At the robot's tail the frame ends in four tubes, and one bracket must join them and carry the rear bumper. Positions are from the robot's centre line and from the height of the tubes' axes.

Two straight tubes, 30 x 30 mm, end at 50 mm either side. Two slanted ones, also 30 mm high, end between 229 and 266 mm. All are welded to the bracket's front. The bumper lies behind it at the same height, fixed by M8 screws at 282 mm either side; only there does it bear, on the heads of its rivet nuts, which hold it 1.5 mm off the bracket. Its ends reach 417 mm. A sheet cover lies on the same rear face from 17 mm up, with M5 screws at 100 mm either side, 41 mm up. If the robot stalls against a post with one bumper end, it pushes with 2.04 kN. Thirty a year, exposed to salt.

One flat plate puts bumper and cover on a common face. I cut it by laser from 8 mm 6061-T6, 596 mm wide.

Its wings are 42 mm high, which leaves 6 mm above and below the 30 mm tubes for a weld. Only the middle rises, to 57 mm above the tubes' axes, to carry the cover's two screws; the rest would be dead weight. The M8 holes are 9 mm, and the M5 holes are tapped, as 8 mm of plate gives 1.6 diameters of thread.

The bumper's end lies outside its screw, so the nearer screw takes more than the push: 2.04 x (417 + 282) / 564 = 2.5 kN. It stands 16 mm beyond the slanted tube. There the wing sees 2,530 N x 16 mm over 448 mm³, or 90 MPa, against roughly 110 MPa beside a weld. A fast hit on a corner could bend it.

The model, in CadQuery:

```python
"""Tail bracket. x runs across from the centre line, y up from the ground, with the tubes' axes at y = 198; z = 0 is the rear face."""

import cadquery as cq

CLEARANCE = {3: 3.4, 4: 4.5, 5: 5.5, 6: 6.6, 8: 9, 10: 11, 12: 13, 16: 17}
SKIRT_TAIL = 215
TAIL_STRUT_Z = 198
BRACKET_T = 8
REAR_MOUNT_X = 282
COVER_SCREW = (100, SKIRT_TAIL + 24)


def bumper_bracket(half, mount, *screws):
    bracket = (
        cq.Workplane("XY")
        .polyline([*half, *[(-x, y) for x, y in half[::-1]]])
        .close()
        .extrude(-BRACKET_T)
        .edges("|Z")
        .fillet(10)
    )
    for (x, y), d in ((mount, CLEARANCE[8]), *[(screw, 5) for screw in screws]):
        bracket = bracket.pushPoints([(x, y), (-x, y)]).hole(d)
    return bracket


(x, z), wing = COVER_SCREW, [(REAR_MOUNT_X + 16, TAIL_STRUT_Z + rise) for rise in (-21, 21)]

result = bumper_bracket([*wing, (x + 40, TAIL_STRUT_Z + 21), (x + 12, z + 16)], (REAR_MOUNT_X, TAIL_STRUT_Z), COVER_SCREW)
```
